When a climbing robot lands hard, a clutch lets its swinging arm slip before the drive breaks. This part is the clutch's core. Distances run from the shaft bearing's inner ring toward the middle of the hull.

- Shaft: 20 mm diameter, ending at 29.3. Two opposite 6 × 6 mm keys lie at 1.5 to 26.5. An M8 end screw with a 24 × 2 mm washer holds the part.
- Bearing ring: touch it only inside 25 mm diameter.
- Chain wheel: 5 mm thick, centred at 28.5, on a 35 × 41 × 8 mm bush and between two linings, 70 × 41 × 2 mm.
- Beyond these: a 4 mm pressure plate, which must slide but turn with the part; a disc spring of 36 mm bore, 3.5 mm high under 5 kN; and an M35 × 1.5 nut, 8 mm high.
- Slip torque: 100 N m, half of it through the pressure plate.
- Up to 13.5, a 39 mm hole surrounds the part. Total length: at most 60.
- 8 a year.

The clutch stack reaches past the shaft's end, so the hub has to carry most of it there. I turn it 49 mm long from C45.

A 70 mm flange, 4 mm thick, backs the first lining. From there a 35 mm barrel carries bush, spring and nut. Its 25 mm counterbore lets the end screw's washer reach the shaft. On the other side a 32 mm body passes through the 39 mm hole, and a 23.5 mm nose touches only the bearing's inner ring.

Two flats, 30 mm apart, turn the pressure plate and let it slide. They take 50 N m. With pressure rising evenly toward the edges of a 4 mm plate, that peaks near 230 MPa, about the yield of 6061 aluminium, so the hub is steel. The flats leave 2.5 mm of wall at the counterbore. The spring's 5 kN stretches that threaded section with only about 15 MPa.

Two broached keyways take the full torque.

CAD program (CadQuery, mm):

```python
"""Clutch hub. z runs outward from the middle of the hull; the bearing's inner ring lies at z = 63, so a distance in the brief is 63 - z."""

import math
import cadquery as cq

SHAFT_BEARING_ZS = (63, 201)
SHAFT_D = 20
HUB_NOSE = 23.5
KEY = (6, 25)
CLUTCH_D, CLUTCH_FLANGE_T, CLUTCH_BODY, CLUTCH_END, CLUTCH_FLOOR = 70, 4, 32, 14, 34
BARREL_D = 35
BARREL_FLATS = 30
BARREL_BORE = 25
LINING_T = 2
PRESSURE_T = 4
SPROCKET_T = 5
FLIP_CHAIN_Z = 34.5
ON_BASE = (True, True, False)


def turned(profile):
    """The half section through (radius, z) corners; a third number is a corner's chamfer."""
    return cq.Workplane("XZ").polyline(broken(profile)).close()


def broken(profile):
    corners = []
    for k, (r, z, *edge) in enumerate(profile):
        for other in (profile[k - 1], profile[(k + 1) % len(profile)]) if edge else ():
            run = math.dist((r, z), other[:2])
            corners.append((r + (other[0] - r) * edge[0] / run, z + (other[1] - z) * edge[0] / run))
        corners += [] if edge else [(r, z)]
    return corners


HUB_KEYWAY_TO = 12.8
CLUTCH_FACE, CLUTCH_NOSE = FLIP_CHAIN_Z + SPROCKET_T / 2 + LINING_T, SHAFT_BEARING_ZS[0]
PRESSURE_Z = CLUTCH_FACE - 2 * LINING_T - SPROCKET_T - PRESSURE_T
BARREL_FLATS_L = PRESSURE_Z + PRESSURE_T + 0.8 - CLUTCH_END
CLUTCH_HUB_PROFILE = [(BARREL_BORE / 2, CLUTCH_END, 0.5), (BARREL_D / 2, CLUTCH_END, 1), (BARREL_D / 2, CLUTCH_FACE), (CLUTCH_D / 2, CLUTCH_FACE, 0.3),
                      (CLUTCH_D / 2, CLUTCH_FACE + CLUTCH_FLANGE_T, 0.5), (CLUTCH_BODY / 2, CLUTCH_FACE + CLUTCH_FLANGE_T), (CLUTCH_BODY / 2, CLUTCH_NOSE - 1, 0.5),
                      (HUB_NOSE / 2, CLUTCH_NOSE - 1), (HUB_NOSE / 2, CLUTCH_NOSE), (SHAFT_D / 2, CLUTCH_NOSE, 0.3), (SHAFT_D / 2, CLUTCH_FLOOR, 0.3), (BARREL_BORE / 2, CLUTCH_FLOOR)]

keyway = cq.Workplane("XY").box(2 * HUB_KEYWAY_TO, KEY[0], CLUTCH_NOSE, centered=ON_BASE)
flats = (  # flats turn the pressure plate
    cq.Workplane("XY", origin=(0, 0, CLUTCH_END))
    .pushPoints([(0, -BARREL_FLATS / 2 - 2), (0, BARREL_FLATS / 2 + 2)])
    .box(BARREL_D, 4, BARREL_FLATS_L, centered=ON_BASE)
)

hub = turned(CLUTCH_HUB_PROFILE).revolve(360, (0, 0, 0), (0, 1, 0)).cut(keyway).cut(flats)

result = hub
```
